- Two arms hold a swinging camera head under water, 1 bar outside. The right one holds its belt drive, the left one its wires and their connector, 10 x 13 x 4 mm. 40 a year.
- Datum: the swing axis at the inner face.
- Head: 1 mm from that face, on a 12 mm trunnion in a 12 x 21 x 5 bearing, behind a 12 x 19 x 5 seal.
- Fork base: M4 threads 63 and 99 mm behind the axis, 21.5 mm above and below; it ends at 107 mm. Its 30 mm bore, 73 mm behind the axis, takes the motor and the wires; a 34 x 2 mm O-ring round the bore seals on the arm's inner face.
- Motor: 22 mm, with a 10 mm boss 1.5 mm high and a 4 mm shaft, inside, 70 mm behind; two M2 screws 17 mm apart. A 6 mm belt runs to a 28 mm pulley on the trunnion and needs ±0.5 mm of tensioning.
- Stop: a 5.5 mm screw head on the head, at radius 21, reaches 2 mm past the inner face. Swing 120 degrees each way, 80 N at the ends.
- A 4 mm Hall sensor must read a magnet passing at radius 14.5.

With the drive on one side and the wires on the other, two different arms would be natural. But a room that fits the belt also fits a connector, so one milled 6061 piece does both jobs and needs one set of fixtures.

It is 23 mm thick. From outside, an egg-shaped room goes down to 11.5 mm above the inner face, with radii of 16.5 and 12 mm round the two pulleys. In its floor lie the bearing's 21 mm seat, 5 mm deep, and below it the seal's 19 mm seat; the step between them is the bearing's shoulder. An O-ring groove and seven M3 threads round the room take a cover.

From inside, the motor gets a 23 mm recess and 3 mm screw holes, so it can slide by 0.5 mm each way to tension the belt.

The stop is an arc groove, 6 mm wide and 2.5 mm deep, that the screw head runs in. The sensor's hole is blind and leaves 1.5 mm of aluminium, which the sensor reads through and water doesn't pass.

The part in CadQuery (millimetres):

```python
"""Fork arm. One holds the belt, the other the head's wires; each takes a 6801 bearing and a 12 x 19 x 5 seal. The head's stop screw runs in the groove.
The home sensor reads the head's magnet through the floor of a blind hole."""

import math
import cadquery as cq

PITCH = {2: 0.4, 2.5: 0.45, 3: 0.5, 4: 0.7, 5: 0.8, 6: 1, 8: 1.25}  # ISO 261, coarse
CLEAR = {2: 2.4, 3: 3.4, 4: 4.5, 5: 5.5, 6: 6.6, 8: 9}  # ISO 273, medium
HEAD = {2: 3.8, 3: 5.5, 4: 7, 5: 8.5, 6: 10, 8: 13}  # ISO 4762
GROOVE_W = 2.7
GROOVE_H = 1.5
HOME_D = 4
SWING_HOME_R = 14.5
HOME_WALL = 1.5
FORK_H = 54
FORK_SCREWS = [(y, z) for y in (8, 44) for z in (-21.5, 21.5)]
SWING_MOTOR_Y = 37
BELT_C = 70
SWING_Y = SWING_MOTOR_Y + BELT_C
CHEEK_T, CHEEK_FLOOR, CHEEK_RECESS, CHEEK_SUNK, CHEEK_LAND, BELT_ROOM = 23, 11.5, 5.5, 4.5, 1.2, (16.5, 12)
SWING_MOTOR_SCREW, SWING_MOTOR_SEAT, BELT_SET = 8.5, 8.5, 0.5  # the motor slides by BELT_SET each way
CHEEK_BOLTS = [(SWING_Y - y, z) for y, z in FORK_SCREWS]
COVER_SCREWS = [(-23.5, 0)] + [(x, s * y) for x, y in ((2, 23.5), (42, 22.5), (82, 17)) for s in (1, -1)]
SWING, SWING_STOP_R, SWING_GROOVE = 120, 21, (6, 2.5)


def egg(z, ra, length, rb):
    """Two circles and the tangents between them."""
    c = (ra - rb) / length
    s = math.sqrt(1 - c * c)
    return (
        cq.Workplane("XY", origin=(0, 0, z))
        .moveTo(ra * c, ra * s)
        .threePointArc((-ra, 0), (ra * c, -ra * s))
        .lineTo(length + rb * c, -rb * s)
        .threePointArc((length + rb, 0), (length + rb * c, rb * s))
        .close()
    )


def arc_slot(r, half, width):
    """A round-ended slot along an arc, the same angle to each side of +x."""
    a = math.radians(half)
    c, s = math.cos(a), math.sin(a)
    outer, inner, cap = r + width / 2, r - width / 2, width / 2
    return (
        cq.Workplane("XY")
        .moveTo(outer * c, -outer * s)
        .threePointArc((outer, 0), (outer * c, outer * s))
        .threePointArc((r * c - cap * s, r * s + cap * c), (inner * c, inner * s))
        .threePointArc((inner, 0), (inner * c, -inner * s))
        .threePointArc((r * c - cap * s, -r * s - cap * c), (outer * c, -outer * s))
        .close()
    )


def belt_room(z, out=0):
    return egg(z, BELT_ROOM[0] + out, BELT_C, BELT_ROOM[1] + out)


motor_screws = [(BELT_C, s * SWING_MOTOR_SCREW) for s in (1, -1)]
half = SWING - math.degrees((SWING_GROOVE[0] - HEAD[3]) / 2 / SWING_STOP_R)
bottom = cq.Workplane("XY")
floor = cq.Workplane("XY", origin=(0, 0, CHEEK_FLOOR))
top = cq.Workplane("XY", origin=(0, 0, CHEEK_T))

arm = (
    cq.Workplane("XY")
    .moveTo(0, FORK_H / 2)
    .threePointArc((-FORK_H / 2, 0), (0, -FORK_H / 2))
    .lineTo(SWING_Y, -FORK_H / 2)
    .lineTo(SWING_Y, FORK_H / 2)
    .close()
    .extrude(CHEEK_T)
    .edges("|Z and >X")
    .fillet(3)
)
arm = arm.cut(belt_room(CHEEK_FLOOR).extrude(CHEEK_T))

# bearing, seal and home sensor
arm = (
    arm.copyWorkplane(floor)
    .pushPoints([(0, 0)]).hole(21, 5)
    .pushPoints([(0, 0)]).hole(19, CHEEK_FLOOR - 1)
    .pushPoints([(0, 0)]).hole(13.2, CHEEK_FLOOR)
    .pushPoints([(SWING_HOME_R, 0)]).hole(HOME_D + 0.1, CHEEK_FLOOR - HOME_WALL)
)
lead = 0.3
arm = arm.cut(cq.Workplane(obj=cq.Solid.makeCone(21 / 2, 21 / 2 + lead, lead, cq.Vector(0, 0, CHEEK_FLOOR - lead))))

# cover groove and stop groove
groove_z = CHEEK_T - GROOVE_H
groove = belt_room(groove_z, CHEEK_LAND + GROOVE_W).extrude(GROOVE_H).cut(belt_room(groove_z, CHEEK_LAND).extrude(GROOVE_H))
arm = arm.cut(groove)
arm = arm.cut(arc_slot(SWING_STOP_R, half, SWING_GROOVE[0]).extrude(SWING_GROOVE[1]))

# motor
for d, depth in ((22 + 2 * BELT_SET, CHEEK_RECESS), (10 + 2 * BELT_SET, CHEEK_RECESS + 2), (8, CHEEK_FLOOR)):
    arm = arm.cut(bottom.pushPoints([(BELT_C, 0)]).circle(d / 2).extrude(depth))
arm = (
    arm.copyWorkplane(floor)
    .pushPoints(motor_screws).hole(2 + 2 * BELT_SET, CHEEK_FLOOR - CHEEK_RECESS)
    .pushPoints(motor_screws).hole(5 + 2 * BELT_SET, CHEEK_FLOOR - SWING_MOTOR_SEAT)
)

# bolts, and blind threads drilled two pitches deeper
arm = (
    arm.copyWorkplane(top)
    .pushPoints(CHEEK_BOLTS).hole(CLEAR[4], CHEEK_T)
    .pushPoints(CHEEK_BOLTS).hole(HEAD[4] + 1, CHEEK_SUNK)
    .pushPoints(COVER_SCREWS).hole(3, 7)
    .pushPoints(COVER_SCREWS).hole(3 - PITCH[3], 7 + 2 * PITCH[3])
)

result = arm
```
